Please design the body of a 3 kW servo motor, 12,000 a year. Datum: front joint face, z = 0, on the shaft axis.

- End shields seat at z = 0 and 124. Spigots with O-rings: 162.92 mm in front, 164.92 behind, 6 long. Screws: four M8 on a 186 mm circle, 33.5 degrees anticlockwise from the sides' middles, seen from behind. Dowels: 4 mm, at 90 mm radius, 68 degrees the same way from the side opposite the pedestal.
- Hold the steel stator core, 165.3 ±0.06 mm across, 88 long, from z = 15, against 57.3 Nm at up to 100 °C.
- Four M12 corner bolts on a 200 mm circle, with 20 mm washers, are tightened from behind.
- A connector pedestal sits on one side: four M4 on 42 x 63 mm round z = 96. Three 2.3 mm leads, 7 apart, leave at z = 107; an M4 earth screw sits at z = 86, 16 off centre, away from the dowels.

The outline stays within 180 mm square.

Almost everything asked for runs the full length, so I extrude the section in 6063-T6 and machine only bores, ends and one side. The die forms the 180 mm square, the corner recesses and the M8 screw ports. The recesses leave 0.5 mm beside the bolts' washers. Four 11 mm holes lighten the lobes without screws.

The rear bore is 165 H6, so the core grips by 0.215 to 0.36 mm. Aluminium outgrows steel by 0.15 mm at 100 °C, which leaves 0.06. At the 7 mm wall by the recesses that gives about 2.2 MPa, or some 800 Nm at a friction of 0.1. No key is needed. A step down to 163 mm stops the core.

Both bores open with a lead-in 0.7 mm a side and 1.4 mm long, so the O-rings enter uncut. The M8 threads are 23 mm deep. A 26 x 12 mm slot passes the leads. The pedestal's M4 holes stay blind, so no water follows them.

The part in FreeCAD (millimetres):

```python
"""Housing."""

import math
import FreeCAD as App
import Part
from FreeCAD import Vector

FRAME = 180
HALF = FRAME / 2
NOTCH, NOTCH_ROOT, LOBE_R = 59.5, 67, 5  # the recessed corners take ISO 4762 M12 heads on ISO 7092 washers
GROOVES, GROOVE_W, GROOVE_DEPTH = (37.5, 45.5), 4.5, 2
HOUSING_AT = 24
REAR_AT = 148
HOUSING_L = REAR_AT - HOUSING_AT
BODY_PCD, BODY_ANGLE = 186, 33.5  # M8 body screws
BODY_THREAD = 23
BORE, FRONT_BORE, BORE_LEAD = 165, 163, 0.7  # H6 and H7; the stator stops on the step between them
VOID_D = 11  # lightens the four lobes without a screw
DOWEL_D = 4
DOWEL_R = 90
DOWEL_ANGLE = 68
DOWEL_DEPTH = 6.5
PORT = 6.8  # the extrusion's screw ports, M8 core size
STACK_AT = 39
STOP_AT = STACK_AT - 0.2
POWER_AT = 120
BASE_SCREWS = (42, 63)
BASE_THREAD = 8
WINDOW_AT, WINDOW_L, WINDOW_W = 131, 26, 12
EARTH_AT, EARTH_SIDE = 110, -16


def polar(r, angle):
    return (r * math.cos(math.radians(angle)), r * math.sin(math.radians(angle)))


def spots(r, count, start=0):
    """Evenly spaced points on a circle."""
    return [polar(r, start + 360 * k / count) for k in range(count)]


def corners(a, b):
    """The corners of an a by b rectangle."""
    return [(i * a / 2, j * b / 2) for i, j in ((1, 1), (-1, 1), (-1, -1), (1, -1))]


def turned_by(point, angle):
    c, s = polar(1, angle)
    return (point[0] * c - point[1] * s, point[0] * s + point[1] * c, *point[2:])


def lean(height, angle):
    return height * math.tan(math.radians(angle))


def outline(points):
    """A face through corners (x, y, radius)."""
    arcs = []
    for k, (x, y, radius) in enumerate(points):
        before, after = points[k - 1], points[(k + 1) % len(points)]
        corner = Vector(x, y, 0)
        u = (Vector(before[0], before[1], 0) - corner).normalize()
        v = (Vector(after[0], after[1], 0) - corner).normalize()
        half_angle = u.getAngle(v) / 2
        setback = radius / math.tan(half_angle)
        middle = corner + (u + v).normalize() * (radius / math.sin(half_angle) - radius)
        arcs.append((corner + u * setback, middle, corner + v * setback))
    edges = []
    for k, arc in enumerate(arcs):
        edges.append(Part.LineSegment(arcs[k - 1][2], arc[0]).toShape())
        edges.append(Part.Arc(*arc).toShape())
    return Part.Face(Part.Wire(edges))


def half_section(points):
    """A face through (radius, z) corners, to be revolved about z."""
    return Part.Face(Part.makePolygon([Vector(r, 0, z) for r, z in points + points[:1]]))


def revolved(face):
    return face.revolve(Vector(0, 0, 0), Vector(0, 0, 1), 360)


def blind_hole(d, depth, core=None, core_depth=None):
    """A drilled hole from z = 0 downward, ending in the drill's point; with core, it is tapped d to depth."""
    r, floor = (core or d) / 2, core_depth or depth
    tapped = [(d / 2, -depth), (r, -depth)] if core else []
    return revolved(half_section([(0, 0), (d / 2, 0), *tapped, (r, -floor), (0, -floor - lean(r, 20))]))


def facing_down(x, y, z):
    return App.Placement(Vector(x, y, z), App.Rotation(Vector(1, 0, 0), 180))


BODY_SCREWS = spots(BODY_PCD / 2, 4, BODY_ANGLE)
VOIDS = spots(BODY_PCD / 2, 4, 90 - BODY_ANGLE)
DOWEL = polar(DOWEL_R, DOWEL_ANGLE)


def body_corners(grooved=False):
    """The body's outline: a square whose corners are recessed for the mounting bolts."""
    points = []
    for quarter in range(4):
        side = []
        if grooved and quarter % 2 == 0:
            for middle in sorted([-g for g in GROOVES] + list(GROOVES)):
                a, b, floor = middle - GROOVE_W / 2, middle + GROOVE_W / 2, HALF - GROOVE_DEPTH
                side += [(HALF, a, 0.6), (floor, a, 1), (floor, b, 1), (HALF, b, 0.6)]
        side += [(HALF, NOTCH, LOBE_R), (NOTCH_ROOT, NOTCH, 2), (NOTCH, NOTCH_ROOT, 2), (NOTCH, HALF, LOBE_R)]
        points += [turned_by(p, 90 * quarter) for p in side]
    return points


SIDE = App.Placement(Vector(-HALF, 0, 0), App.Rotation(Vector(0, 1, 0), -90))  # the connector face: x runs along the shaft
BASE_HOLES = [(POWER_AT - HOUSING_AT + a, b) for a, b in corners(*BASE_SCREWS)]


def bore_contour():
    """The housing's bore from its rear face to its front, with a lead-in for each O-ring."""
    rear, front, stop = BORE / 2, FRONT_BORE / 2, STOP_AT - HOUSING_AT
    return [(rear + BORE_LEAD, HOUSING_L), (rear, HOUSING_L - 2 * BORE_LEAD), (rear, stop), (front, stop - rear + front), (front, 2 * BORE_LEAD), (front + BORE_LEAD, 0)]


def slot(x, y, length, width, depth):
    """A slot along y, from z = 0 downward."""
    r, reach = width / 2, (length - width) / 2
    a, b = Vector(x + r, y - reach, 0), Vector(x + r, y + reach, 0)
    c, d = Vector(x - r, y + reach, 0), Vector(x - r, y - reach, 0)
    wire = Part.Wire([
        Part.LineSegment(a, b).toShape(),
        Part.Arc(b, Vector(x, y + length / 2, 0), c).toShape(),
        Part.LineSegment(c, d).toShape(),
        Part.Arc(d, Vector(x, y - length / 2, 0), a).toShape(),
    ])
    return Part.Face(wire).extrude(Vector(0, 0, -depth))


housing = outline(body_corners(grooved=True)).extrude(Vector(0, 0, HOUSING_L))
housing = housing.cut(revolved(half_section([(0, 0), *bore_contour()[::-1], (0, HOUSING_L)])))
for x, y in VOIDS:
    housing = housing.cut(Part.makeCylinder(VOID_D / 2, HOUSING_L, Vector(x, y, 0)))
for x, y in BODY_SCREWS:
    housing = housing.cut(Part.makeCylinder(PORT / 2, HOUSING_L, Vector(x, y, 0)))
    for z in (0, HOUSING_L - BODY_THREAD):
        housing = housing.cut(Part.makeCylinder(4, BODY_THREAD, Vector(x, y, z)))

dowel_hole = blind_hole(DOWEL_D, DOWEL_DEPTH, DOWEL_D - 0.2, DOWEL_DEPTH + 1)
for place in (facing_down(*DOWEL, 0), App.Placement(Vector(*DOWEL, HOUSING_L), App.Rotation())):
    housing = housing.cut(dowel_hole.transformed(place.toMatrix()))

# Under the pedestal: its four screws, the earth screw and the window for the phase leads
base_hole = blind_hole(4, BASE_THREAD, 3.3, BASE_THREAD + 2.2)
for x, y in BASE_HOLES:
    place = SIDE * App.Placement(Vector(x, y, 0), App.Rotation())
    housing = housing.cut(base_hole.transformed(place.toMatrix()))
earth = Part.makeCylinder(2, 15, Vector(EARTH_AT - HOUSING_AT, EARTH_SIDE, -15))
window = slot(WINDOW_AT - HOUSING_AT, 0, WINDOW_L, WINDOW_W, 15)
for opening in (earth, window):
    housing = housing.cut(opening.transformed(SIDE.toMatrix()))

result = housing.removeSplitter()
Part.show(result)
```
